Profile rails carry the bridge of a gantry robot along two welded steel tubes, 3 m long and not straight enough for rails. This part makes the seat; several in a row carry one rail.

Requirements, measured from the rail's centre line:
- Rail 28 mm wide, with M8 screws every 80 mm that reach 11 mm below its foot; the first is 20 mm from the row's end.
- The rail's foot lies 12 mm above the tube, and the rail must be located sideways without measuring.
- Guide blocks pass 6 mm above the rail's foot.
- The tube's flat ends 18 mm to the outer side; another seat begins 34 mm to the inner side.
- One block presses with up to 10 kN, or lifts with 5 kN, in an emergency stop.
- Our mill covers 650 mm in one setting.
- 540 a year.

The tube can't be machined whole, so the accuracy has to come from short pieces finished in place. Each pad is S235 flat bar, 35 × 16 mm, sawn to 560 mm and welded on. Only then is it milled and ground, because welding would pull a finished seat out of true.

The cut takes the seat down to 12 mm and leaves a shoulder 6 mm wide and 4 mm high. The rail is pushed against it while its screws are tightened, and the blocks still pass 2 mm above. The shoulder lies on the inner side, where the pad reaches 20 mm from the centre line. On the outer side that would overhang the tube's flat, so there the pad stops at 15 mm.

560 mm is seven screw pitches, so the seven M8 holes repeat from pad to pad and one drawing serves all the full-length pads. The 12 mm seat gives the screws their full 11 mm of thread.

CAD program (FreeCAD, mm):

```python
"""X rail pad."""

import FreeCAD as App
import Part
from FreeCAD import Vector

PAD, PAD_BAR = 12, 16  # a rail's seat, and the bar from which it is milled on the weldment
LEDGE = 6
X_RAIL_PAD_L = 560


def row(length, pitch):
    """Evenly spaced stations, centred on a length."""
    count = int((length - 30) // pitch) + 1
    return [(length - (count - 1) * pitch) / 2 + k * pitch for k in range(count)]


RAIL_30 = (28, 26, 8, 80, 12)
NEAR_RAIL_L = 2760
RAIL_PAD_W = 35


def drilled(shape, points, d):
    holes = [Part.makeCylinder(d / 2, PAD_BAR + 2, Vector(x, y, -1)) for x, y in points]
    return shape.cut(holes)


def ledged(length, back, width, seat, top):
    """A pad along X, whose seat ends in a shoulder at y = back."""
    edge = back + LEDGE
    points = [(edge - width, 0), (edge, 0), (edge, top), (back, top), (back, seat), (edge - width, seat)]
    section = Part.makePolygon([Vector(0, y, z) for y, z in points + points[:1]])
    return Part.Face(section).extrude(Vector(length, 0, 0))


length = X_RAIL_PAD_L
width = RAIL_PAD_W
rail = RAIL_30
rail_length = NEAR_RAIL_L

part = ledged(length, rail[0] / 2, width, PAD, PAD_BAR)
part = drilled(part, [(x, 0) for x in row(rail_length, rail[3]) if x < length], rail[2])

result = part
Part.show(result)
```
